A pool cleaner drives itself with a water jet at each end. This part brings the jet out through the arched roof and carries the flap that shuts it. 30,000 are needed a year.

Millimetres from the body's centre at floor level; x toward the end, y across, z up.

- Roof: (x/205)^2.25 + ((z−70)/(127−f))^2.25 = 1, with f = 33(y/145)². Cover its opening, x 133 to 194, y ±36.
- Duct: 61 bore, 65 outside. Its axis rises 41° from (130, 0, 122); it ends 55.6 along that axis.
- Flap: needs a flat face round the jet, 58 along the axis and at least 67 across. It is held at z 188 by two 2.9 thread-forming screws at x 143.5, y ±11.
- Roof seats: 8 mm wells with floors at z 158, at x 140, y ±47. 3.5 thread-forming screws come up through them.
- Suction pulls the flap shut with 20 N.
- Chlorinated water, full sun, knocks.

Sun and chlorine point to ASA, and 30,000 a year to injection moulding. The shape is a 2.2 mm shell that blends from a broad foot on the roof to a flat round face 70 mm across. That leaves a land of 4.5 mm round the 61 mm mouth for the flap to shut on.

The mouth looks 41° upward, so from above it is still open by 61 × sin 41° = 40 mm. The two mould halves can therefore meet inside it, and no slide is needed.

Two feet, 7 mm across at the tip, reach into the roof's wells. Their 2.75 mm pilot holes take the screws from below, so no head shows and the wall round each hole is about 2 mm. The flap's seat is a flat at z 188, 35 mm wide. Only the middle of its back is sunk into the shell, by about 1 mm; its sides stand proud, so it is the two screws, 22 mm apart, that keep the flap square. Two bosses under the seat give the small screws 8 mm of depth. The chin is cut level at z 112.

The part in FreeCAD (millimetres):

```python
"""Cowl."""

import FreeCAD as App
import Part
from FreeCAD import Vector
from math import cos, pi, radians, sin

NOSE, ARCH_Z, CROWN, EAVE, EAVE_Y, FULLNESS = 205, 70, 197, 164, 145, 2.25
PUMP_Z, BEND_X, JET_ANGLE, JET_LENGTH, BORE = 122, 130, 41, 58, 60
COWL_ROWS = [((200, 96), (82, 180), 69), ((199.3, 116), (103, 189.5), 63), ((198.3, 127), (128, 190), 52)]  # low end, high end, half width
COWL_WALL, COWL_RIM, COWL_CHIN = 2.2, 35, 112
COWL_SCREW, COWL_SEAT = (140, 47), 158
FLAP_SCREW = (143.5, 11)
FLAP_SEAT = 188
FLAP_ROOT = 152.5
PILOT = {2.9: 2.3, 3.5: 2.75}
JET = Vector(BEND_X, 0, PUMP_Z)
JET_DIR = Vector(cos(radians(JET_ANGLE)), 0, sin(radians(JET_ANGLE)))


def rect(u0, u1, v0, v1, radius, z, grow=0.0):
    """A rounded rectangular wire at height z, grown outward by grow."""
    centres = [(u0 + radius, v0 + radius), (u1 - radius, v0 + radius), (u1 - radius, v1 - radius), (u0 + radius, v1 - radius)]
    r = radius + grow
    arcs = []
    for k, (u, v) in enumerate(centres):
        turns = [radians(180 + 90 * k + a) for a in (0, 45, 90)]
        arcs.append([Vector(u + r * cos(t), v + r * sin(t), z) for t in turns])
    edges = []
    for here, there in zip(arcs, arcs[1:] + arcs[:1]):
        edges.append(Part.Arc(*here).toShape())
        edges.append(Part.LineSegment(here[-1], there[0]).toShape())
    return Part.Wire(edges)


def boss(places, w0, w1, d0, d1):
    """A round boss or hole at each place, from d0 across at w0 to d1 at w1."""
    return [Part.makeCone(d0 / 2, d1 / 2, w1 - w0, Vector(x, y, w0)) for x, y in places]


def pilots(places, mouth, floor, size):
    """Cored holes for thread-forming screws; they narrow from mouth to floor."""
    taper = abs(floor - mouth) / 100
    return boss(places, mouth, floor, PILOT[size] + taper, PILOT[size] - taper)


def roof(reach=176):
    """All that lies under the arched top."""
    arches = []
    for y in (-reach, -reach / 2, 0, reach / 2, reach):
        rise = CROWN - ARCH_Z - (CROWN - EAVE) * (y / EAVE_Y) ** 2
        turns = [pi * k / 24 for k in range(25)]
        radii = [(abs(cos(t)) ** FULLNESS + abs(sin(t)) ** FULLNESS) ** (-1 / FULLNESS) for t in turns]
        points = [Vector(NOSE * r * cos(t), y, ARCH_Z + rise * r * sin(t)) for r, t in zip(radii, turns)]
        arch = Part.BSplineCurve()
        arch.interpolate(Points=points, Parameters=turns)
        arches.append(Part.Wire([arch.toShape(), Part.LineSegment(points[-1], points[0]).toShape()]))
    return Part.makeLoft(arches, True, False, False, 8)


def cowl_form(inset=0.0):
    across = Vector(0, 1, 0)
    rings = []
    for (x0, z0), (x1, z1), half in COWL_ROWS:
        low, high = Vector(x0, 0, z0), Vector(x1, 0, z1)
        length = (high - low).Length
        rings.append(((low + high) * 0.5, (high - low) * (1 / length), half, length / 2))
    rings.append((JET + JET_DIR * JET_LENGTH, JET_DIR.cross(across), COWL_RIM, COWL_RIM))
    turns = [2 * pi * k / 16 for k in range(16)]
    wires = []
    for (centre, up, wide, high), share in zip(rings, (0.4, 0.6, 0.8, 1)):
        centre = centre - across.cross(up) * (inset * share)
        wide -= inset * (1.2 - share / 2)
        high -= inset * (1.2 - share / 2)
        points = [centre + across * (wide * sin(t)) - up * (high * cos(t)) for t in turns]
        ring = Part.BSplineCurve()
        ring.interpolate(Points=points, PeriodicFlag=True, Parameters=[*turns, 2 * pi])
        wires.append(Part.Wire([ring.toShape()]))
    return Part.makeLoft(wires, True, False, False, 8)


def make_cowl():
    flap_screws = [(FLAP_SCREW[0], s * FLAP_SCREW[1]) for s in (-1, 1)]
    cowl_screws = [(COWL_SCREW[0], s * COWL_SCREW[1]) for s in (-1, 1)]

    bosses = boss(flap_screws, FLAP_SEAT - 8, FLAP_SEAT, 5.8, 6.2)
    skin = cowl_form(1)
    bosses += [foot.common(skin) for foot in boss(cowl_screws, COWL_SEAT, 200, 7, 7.8)]

    seat = Part.makeLoft([
        rect(136, FLAP_ROOT - 0.5, -17.5, 17.5, 4, 170, 0.5),
        rect(136, FLAP_ROOT - 0.5, -17.5, 17.5, 4, FLAP_SEAT),
    ], True, True)
    cowl = cowl_form().fuse(seat)
    cowl = cowl.cut(Part.Face(rect(135.5, 170, -18, 18, 4, FLAP_SEAT)).extrude(Vector(0, 0, 200 - FLAP_SEAT)))
    under_seat = FLAP_SEAT - COWL_WALL
    hollow = cowl_form(COWL_WALL).cut(Part.Face(rect(133, 170, -20, 20, 5, under_seat)).extrude(Vector(0, 0, 200 - under_seat)))
    cowl = cowl.cut(hollow).cut(roof())
    cowl = cowl.fuse(bosses).removeSplitter()
    cowl = cowl.cut(Part.makeBox(70, 160, COWL_CHIN - 60, Vector(150, -80, 60)))
    cowl = cowl.cut(Part.makeCylinder((BORE + 1) / 2, 6, JET + JET_DIR * (JET_LENGTH - 4), JET_DIR))
    holes = pilots(flap_screws, FLAP_SEAT - 9, FLAP_SEAT, 2.9)
    holes += pilots(cowl_screws, COWL_SEAT, COWL_SEAT + 11.5, 3.5)
    return cowl.cut(holes).removeSplitter()


result = make_cowl()
Part.show(result)
```
